Two air cylinders push on a tilting frame, each through a loose pin of 9.95 mm. We need a part that fixes such a pin to the steel lug beside it, so that the pin neither slides out nor turns.

The datum is the pin's axis on the lug's outer face, where the pin stands out by 5 mm. The lug has an M5 thread 16 mm from that axis. The cylinder's force, up to 1,320 N, goes from the pin straight into the lugs. What remains here is friction from the spherical eye: about 0.9 N m of twist, and a small push along the pin.

The pin must come out with one screw undone. 80 a year, for an indoor machine that is wiped down wet.

One screw is allowed, so the part has to be solid with the pin: a small flag welded to it, with the screw at the far end. The twist of 0.9 N m at 16 mm is only about 55 N on the screw.

The flag is laser cut from 3 mm stainless 304. That leaves 2 mm of the pin standing out beyond it, where the weld runs round. The pin hole is 10.2 mm, loose enough to slip on before welding. The screw hole is 5.5 mm.

The outline tapers from 18 mm wide round the pin toward 12 mm at the far end. That leaves at least 3.9 mm of metal round the pin and 3.25 mm round the screw. Rounded ends keep it from catching hoses or sleeves. Once the screw is out, the flag serves as a handle for pulling the pin.

CAD program (build123d, mm):

```python
"""Pin flag."""

from collections import namedtuple
from build123d import *

PZ = (0, 0, 1)
Thread = namedtuple("Thread", "d pitch drill")
M4 = Thread(4, 0.7, 3.3)
M5 = Thread(5, 0.8, 4.2)
M8 = Thread(8, 1.25, 6.8)
CLEAR = {M4: 4.5, M5: 5.5, M8: 9}
WELD_PLAY = 0.2
KEEPER_T = 3
Eye = namedtuple("Eye", "bore ball ball_w d w")  # a spherical bearing, and the eye round it
ROD_EYE = Eye(10, 19.05, 14, 28, 10.5)
FLAG_REACH, FLAG_R = 16, (9, 6)  # a flag welded to each rod pin, and one screw, keep it in and from turning


def rounded(*corners):
    """A flat outline through corners (x, y, radius)."""
    with BuildSketch() as outline:
        Polygon(*(c[:2] for c in corners), align=None)
        for x, y, r in corners:
            if r:
                fillet(outline.vertices().sort_by_distance((x, y, 0))[0], r)
    return outline.sketch


def plate(outline, thickness, holes=()):
    """A flat plate with round holes (x, y, diameter)."""
    with BuildPart() as flat:
        extrude(outline, thickness, dir=PZ)
        for x, y, d in holes:
            with Locations((x, y, thickness)):
                Hole(d / 2)
    return flat.part


wide, narrow = FLAG_R
outline = rounded((-wide, -wide, wide - 1), (wide / 2, -wide, wide), (FLAG_REACH + narrow, -narrow, narrow - 1), (FLAG_REACH + narrow, narrow, narrow - 1), (wide / 2, wide, wide), (-wide, wide, wide - 1))

result = plate(outline, KEEPER_T, [(0, 0, ROD_EYE.bore + WELD_PLAY), (FLAG_REACH, 0, CLEAR[M5])])
```
